- Needed: 3,000 a year, two for each robot arm, at the shoulder and elbow.
- It is the fixed pivot on one side of a fork. The moving link turns on it, and a wiring harness about 15 mm thick passes through and sways as the joint turns.
- Datum: the machined outer seat of the fork's cheek; depths go inward.
- Cheek: 85 mm bore, 7 mm deep, with an O-ring recess at its mouth; six M4 threads on a 98 mm circle; seat face 110 mm across.
- Lip seal for an 85 mm shaft, from 10 to 17 mm deep.
- Ball bearing, 80 mm bore, from 19 to 29 mm deep. It must be free to float along the axis, because the reducer opposite locates the link.
- Radial load up to 6.5 kN at the bearing, when the drive pushes the link against its stop; up to 360°/s.
- Coolant reaches the seal's outer side.

Everything here is round and on one axis, so I turn it from 6061-T6 tube and drill the flange. Hard anodising gives the seal's lip a track that it won't quickly wear.

The outside has three steps. A 108 mm flange, 5 mm thick, takes six screws and squeezes the O-ring. An 84.96 mm length serves as both pilot and seal track. A 79.96 mm journal slides into the bearing, and its shoulder stands 18.5 mm deep, half a millimetre short of the inner ring, so the link can float.

The bore is 72 mm, which leaves a 4 mm wall at the journal and plenty of room for the harness to sway. Strength allows that: 6.5 kN at 24 mm from the seat is 156 N m, and the 85/72 mm section sees 156,000 / 29,250 = 5.3 MPa. A 2 mm chamfer eases the edge where the harness enters.

One edge is rounded for the seal's sake. The seal is already in the link when the trunnion goes in, and its lip, which is a little smaller than the shaft until it is stretched, has to climb the inner end of the 84.96 mm length. A 0.3 mm chamfer, which is enough for the other outside edges, would start at 84.36 mm across, and could cut the lip and let coolant in. So this edge has a polished 1.5 mm radius, which starts at 82 mm across and ends 17 mm deep, just clear of the seal.

The part in CadQuery (millimetres):

```python
"""Trunnion. z = 0 is the cheek's seat and Z points outward, so the brief's depths are negative here."""

import cadquery as cq

PLAY = 0.04
END_ROOM = 0.5  # the inner ring of a joint's second bearing slides on its journal: the reducer alone locates the link along its axis
CLEARANCE = {3: 3.4, 4: 4.5, 5: 5.5, 6: 6.6, 8: 9}
BARREL_HALF = 78
ARM_SEAT = 88
BEARING_BORE, BEARING_WIDTH = 80, 10
SEAL_BORE, SEAL_WIDTH = 85, 7
BEARING_DEPTH = SEAL_WIDTH + 2 + BEARING_WIDTH
BORE = 72
FLANGE_D, FLANGE = 108, 5
PCD, COUNT, SCREW = 98, 6, 4
REACH = ARM_SEAT - BARREL_HALF + BEARING_DEPTH
CABLE_EDGE = 2  # chamfer where the harness enters a trunnion
EDGE = 0.3
LIP_EDGE = 1.5  # polished radius that the seal's lip climbs as the trunnion goes in

shoulder = BEARING_WIDTH + END_ROOM - REACH
journal = (BEARING_BORE - PLAY) / 2
pilot = (SEAL_BORE - PLAY) / 2
rim = FLANGE_D / 2
bore = BORE / 2

result = (
    cq.Workplane("XZ")
    .moveTo(bore + EDGE, -REACH)
    .lineTo(journal - EDGE, -REACH)
    .lineTo(journal, -REACH + EDGE)
    .lineTo(journal, shoulder)
    .lineTo(pilot - LIP_EDGE, shoulder)
    .tangentArcPoint((pilot, shoulder + LIP_EDGE), relative=False)
    .lineTo(pilot, 0)
    .lineTo(rim - EDGE, 0)
    .lineTo(rim, EDGE)
    .lineTo(rim, FLANGE - EDGE)
    .lineTo(rim - EDGE, FLANGE)
    .lineTo(bore + CABLE_EDGE, FLANGE)
    .lineTo(bore, FLANGE - CABLE_EDGE)
    .lineTo(bore, -REACH + EDGE)
    .close()
    .revolve(360, (0, 0), (0, 1))
    .faces(">Z")
    .workplane(origin=(0, 0, FLANGE))
    .polarArray(PCD / 2, 0, 360, COUNT)
    .hole(CLEARANCE[SCREW])
)
```
